- Task: lock a servo motor's power lead inside its terminal box, so that it can be neither pushed in (50 N) nor twisted.
- Datum: the box's seat on the motor; heights are measured from it.
- The lead's axis is 6.6 mm high. A ferrule crimped on it has a hexagon of 7.3 mm across flats, two flats upright, behind a flange 11 mm across.
- The box is open at the seat. Inside it is 19.4 mm wide at 0.8 mm height, narrows by 1° a side, and ends at 12.5 mm.
- Between the ferrule's flange and two backing ribs there is 2.6 mm at 0.8 mm height; the ribs' draft of 0.5° narrows this to 2.5 mm at 12.3 mm. On its other side the flange lies against the cable grommet's rubber, 1 mm thick. The ribs stand more than 6.3 mm either side of the axis.
- A gasket covers the seat's edge up to 1 mm height.
- 220 V close by; flame class V0.
- 20,000 a year.

The ferrule is already in the box when the lock goes in, and the only way in is from the seat. That calls for a fork, pushed up over the hexagon with its open end first.

The slot is 7.4 mm wide, 0.1 mm more than the hexagon, and its closed end has the hexagon's shape, so the lead can't turn. The ferrule's flange overlaps the fork by 1.8 mm each side, and the fork overlaps the ribs by about 3 mm. A push therefore goes from the flange through the fork to the ribs.

At 2.5 mm thick it has 0.1 mm of play between flange and ribs near the seat, and none at the tips, where the ribs' draft has used it up. If it comes out a little thicker it still goes in, as the rubber behind the ferrule's flange gives way. Its sides follow the box's draft, 0.1 mm clear, and it spans 1 to 12.3 mm in height. The tips are chamfered to find their way in.

It is moulded flat in PBT-GF30 V0. No screw is needed: once the box is on the motor, the seat closes the way out.

The model, in CadQuery:

```python
"""Lead keeper. Forks the ferrule's hexagon behind its flange, so that the lead can be neither pushed in nor twisted. y = 0 is the box's seat."""

import math
import cadquery as cq

POWER_BOX = (27, 23, 14.3)
POWER_BOX_WALL = 1.8
BOX_DRAFT = 1
GASKET_T = 1
GASKET_GAP = 0.8
OUTLET_H = 6.6
FERRULE_AF = 7.3
KEEPER_T, KEEPER_PLAY = 2.5, 0.1


def tan(degrees):
    return math.tan(math.radians(degrees))


low, high = GASKET_T, POWER_BOX[2] - POWER_BOX_WALL - 2 * KEEPER_PLAY
side = lambda y: POWER_BOX[1] / 2 - POWER_BOX_WALL - KEEPER_PLAY - (y - GASKET_GAP) * tan(BOX_DRAFT)
slot = FERRULE_AF + KEEPER_PLAY
corner = slot / math.sqrt(3)  # hexagon's centre to its corner

fork = (
    cq.Workplane("XY")
    .polyline([(-side(low), low), (side(low), low), (side(high), high), (-side(high), high)])
    .close()
    .extrude(KEEPER_T)
)
opening = (
    cq.Workplane("XY")
    .polyline([
        (0, OUTLET_H - corner),
        (slot / 2, OUTLET_H - corner / 2),
        (slot / 2, OUTLET_H + high),
        (-slot / 2, OUTLET_H + high),
        (-slot / 2, OUTLET_H - corner / 2),
    ])
    .close()
    .extrude(KEEPER_T)
)
keeper = fork.cut(opening)
keeper = keeper.edges("|Z").edges(">Y").chamfer(0.8)
keeper = keeper.faces("<Z").edges("|X").edges(">Y").chamfer(0.6)

result = keeper
```
